Side plate of an air gripper; one front, one back, ideally one pattern. Datum: middle of the inner face's lower edge; depth runs outward.
- Outer face flush with the body, at depth 7.85; body 39 wide.
- Jaw pivots at x ±15, z 18.6: bushes 6 mm outside, with a flange 7.2 × 0.8 that must stand 0.1 proud inside. 340 N each.
- Crosshead: 21.34 wide, reaches 1.25 deep (0.35 over its middle 8 mm), runs from z 7.3 to 28.6.
- Cylinder cover: 22 mm disc, axis 6.15 in front of the inner face, top at z 6.4. Two plates hold it down against 229 N.
- Housing: M3 threads at x ±13.5, z 4.9; 2.02 mm dowels at x ±17.6, z 2.1.
- Bridge: 10 wide, underside at z 29.4, M4 screw at depth 3.85.
- Type label outside.
- 1,600 a year.

Both broad faces carry accurate features, so the plate is milled from 6061-T6. Hard anodising gives the guide channel a wearing skin.

The channel is 21.4 mm wide and 1.3 mm deep and guides the crosshead. A ridge 6 mm wide stands in its middle; without it the bridge's M4 thread would have only 0.55 mm of wall, and with it there is 1.25 mm.

A pocket 18 mm wide and 4.95 mm deep takes the cover. Its roof bears on about 27 mm², so 229 N over two plates gives 4 MPa. The pocket's flanks keep 2.8 mm to the screw holes.

The bush holes have a seat 0.7 mm deep for the flange, which leaves it 0.1 mm proud. The dowel holes are 2.04 mm, so the plate pulls off its dowels by hand. They have only 0.9 mm of wall at the side and 1.1 mm below. The load lifts the plate, so the wall below takes it: if the four dowels alone held the 229 N, each would put 57 N on it, under 4 MPa in shear, which 6061-T6 bears easily. Screw heads are countersunk below the outer face, and the label has a shallow recess.

CAD program (build123d, mm):

```python
"""Cheek. Origin: middle of the lower edge of the inner face; the outer face looks to -y."""

from math import radians, tan
from build123d import *

EDGE = 0.3  # broken edges and lead-ins
MOUTH, THREAD_MOUTH = 0.2, 0.1  # chamfers of reamed and tapped holes
DRILL_POINT = 140
PITCH = {2: 0.4, 3: 0.5, 4: 0.7, 5: 0.8, 6: 1.0}  # ISO metric coarse
RUN_OUT = 2  # pitches of core hole under a blind thread
BODY_W, BODY_D, BODY_H = 39, 28, 28
TONGUE_W = 12.3
COVER_ROOM = 22.2  # for the cylinder cover, from pocket floor to pocket floor of the two cheeks
CHEEK_T = (BODY_D - TONGUE_W) / 2
CHEEK_Z = BODY_H + 0.1  # the seam stays open, so that the dowels alone set the cheek
CHEEK_H, CHEEK_BEVEL, PAD_H = 28.4, 1.5, 1
PIVOT_X, PIVOT_Z = 15, 46.7
SUNK_M, SUNK_HOLE, SUNK_HEAD = 3, 3.4, 6.72  # ISO 10642
CHEEK_SCREW_X, CHEEK_SCREW_Z, CHEEK_SCREW_SUNK = 13.5, 33, 0.1
DOWEL_D, DOWEL_X, DOWEL_Z = 2, 17.6, 30.2
DOWEL_PIN = DOWEL_D + 0.02  # tight in the housing
DOWEL_SLIP = DOWEL_PIN + 0.02  # the cheek pulls off its bought dowels by hand
LABEL_W, LABEL_H, LABEL_R, LABEL_DEPTH = 10.6, 8.2, 2, 0.3
GUIDE_W, GUIDE_DEPTH = 21.4, 1.3  # channel for the crosshead
RIDGE_W, RIDGE_H = 6, 0.7  # along its middle, as a wall for the bridge thread
POCKET_DEPTH, POCKET_R = (COVER_ROOM - TONGUE_W) / 2, 2  # for the cylinder cover
POCKET_W = 2 * (CHEEK_SCREW_X - 1.5 * SUNK_M)  # its flanks keep 1.5 d from the cheek screws
BUSH_D = 6
FLANGE_D, FLANGE_T = 7.2, 0.8  # stops the bush and takes the jaw's thrust
FLANGE_SEAT_D, FLANGE_SEAT_DEPTH = FLANGE_D + 0.1, FLANGE_T - 0.1
BRIDGE_THREAD = 7.5
BRIDGE_W = 10
BRIDGE_SCREW_Y = 10
SCREW_M = 4
COVER_H = 6.3
COVER_PLAY = 0.2  # under its shoulder: the air holds the cover against the roofs of the cheeks' pockets
COVER_Z = BODY_H + COVER_PLAY
POCKET_H = COVER_Z + COVER_H - CHEEK_Z
SIDES = (1, -1)


def on_face(normal, points):
    """Places of holes that enter a face with this outward normal."""
    return [Location(Plane(point, z_dir=normal)) for point in points]


UP = (Align.CENTER, Align.CENTER, Align.MIN)
DOWN = (Align.CENTER, Align.CENTER, Align.MAX)


def point_length(d):
    return d / 2 / tan(radians(DRILL_POINT / 2))


def drilled(d, depth):
    """A blind hole with the drill's point, at the current locations."""
    Cylinder(d / 2, depth, align=DOWN, mode=Mode.SUBTRACT)
    with Locations((0, 0, -depth)):
        Cone(0, d / 2, point_length(d), align=DOWN, mode=Mode.SUBTRACT)


def lead_in(d, lead):
    Cone(d / 2 - lead, d / 2 + lead, 2 * lead, align=DOWN, mode=Mode.SUBTRACT)


def chamfered(d, depth, lead=MOUTH):
    """A flat-bottomed or through hole with a lead-in at its mouth."""
    Cylinder(d / 2, depth, align=DOWN, mode=Mode.SUBTRACT)
    lead_in(d, lead)


def tapped(m, depth):
    """A blind thread, full over this depth under its mouth."""
    drilled(m - PITCH[m], THREAD_MOUTH + depth + RUN_OUT * PITCH[m])
    chamfered(m, THREAD_MOUTH + depth, THREAD_MOUTH)


# The back cheek is the same piece, with its screws, dowels and label recess
inner, outer = Plane.XZ, Plane.XZ.offset(CHEEK_T)
with BuildPart() as cheek:
    with BuildSketch(inner) as outline:
        Rectangle(BODY_W, CHEEK_H, align=(Align.CENTER, Align.MIN))
        chamfer(outline.vertices().group_by(Axis.Y)[-1], CHEEK_BEVEL)
        Rectangle(BRIDGE_W, CHEEK_H + PAD_H, align=(Align.CENTER, Align.MIN))
    extrude(amount=CHEEK_T)
    chamfer(cheek.faces().sort_by(Axis.Y)[0].edges().filter_by(Axis.Z).group_by(SortBy.LENGTH)[-1], EDGE)
    with BuildSketch(inner):
        Rectangle(GUIDE_W, CHEEK_H + PAD_H, align=(Align.CENTER, Align.MIN))
    extrude(amount=GUIDE_DEPTH, mode=Mode.SUBTRACT)
    with Locations((0, RIDGE_H / 2 - GUIDE_DEPTH, 0)):
        Box(RIDGE_W, RIDGE_H, CHEEK_H + PAD_H, align=UP)
    # The roof of this pocket holds the cylinder cover in
    with BuildSketch(inner):
        RectangleRounded(POCKET_W, 2 * POCKET_H, POCKET_R)
    extrude(amount=POCKET_DEPTH, mode=Mode.SUBTRACT)
    with Locations(on_face((0, 1, 0), [(i * PIVOT_X, -FLANGE_SEAT_DEPTH, PIVOT_Z - CHEEK_Z) for i in SIDES])):
        Cylinder(FLANGE_SEAT_D / 2, FLANGE_SEAT_DEPTH, align=UP, mode=Mode.SUBTRACT)
        chamfered(BUSH_D, CHEEK_T, EDGE)
    for j, y in ((1, 0), (-1, -CHEEK_T)):
        with Locations(on_face((0, j, 0), [(i * DOWEL_X, y, DOWEL_Z - CHEEK_Z) for i in SIDES])):
            chamfered(DOWEL_SLIP, CHEEK_T, EDGE)
    with Locations(outer), Locations([(i * CHEEK_SCREW_X, CHEEK_SCREW_Z - CHEEK_Z) for i in SIDES]):
        CounterSinkHole(SUNK_HOLE / 2, SUNK_HEAD / 2 + CHEEK_SCREW_SUNK, CHEEK_T, 90)
    # Recess for the type label
    with BuildSketch(outer):
        with Locations((0, PIVOT_Z - CHEEK_Z)):
            RectangleRounded(LABEL_W, LABEL_H, LABEL_R)
    extrude(amount=-LABEL_DEPTH, mode=Mode.SUBTRACT)
    with Locations((0, TONGUE_W / 2 - BRIDGE_SCREW_Y, CHEEK_H + PAD_H)):
        tapped(SCREW_M, BRIDGE_THREAD)

result = cheek.part
```
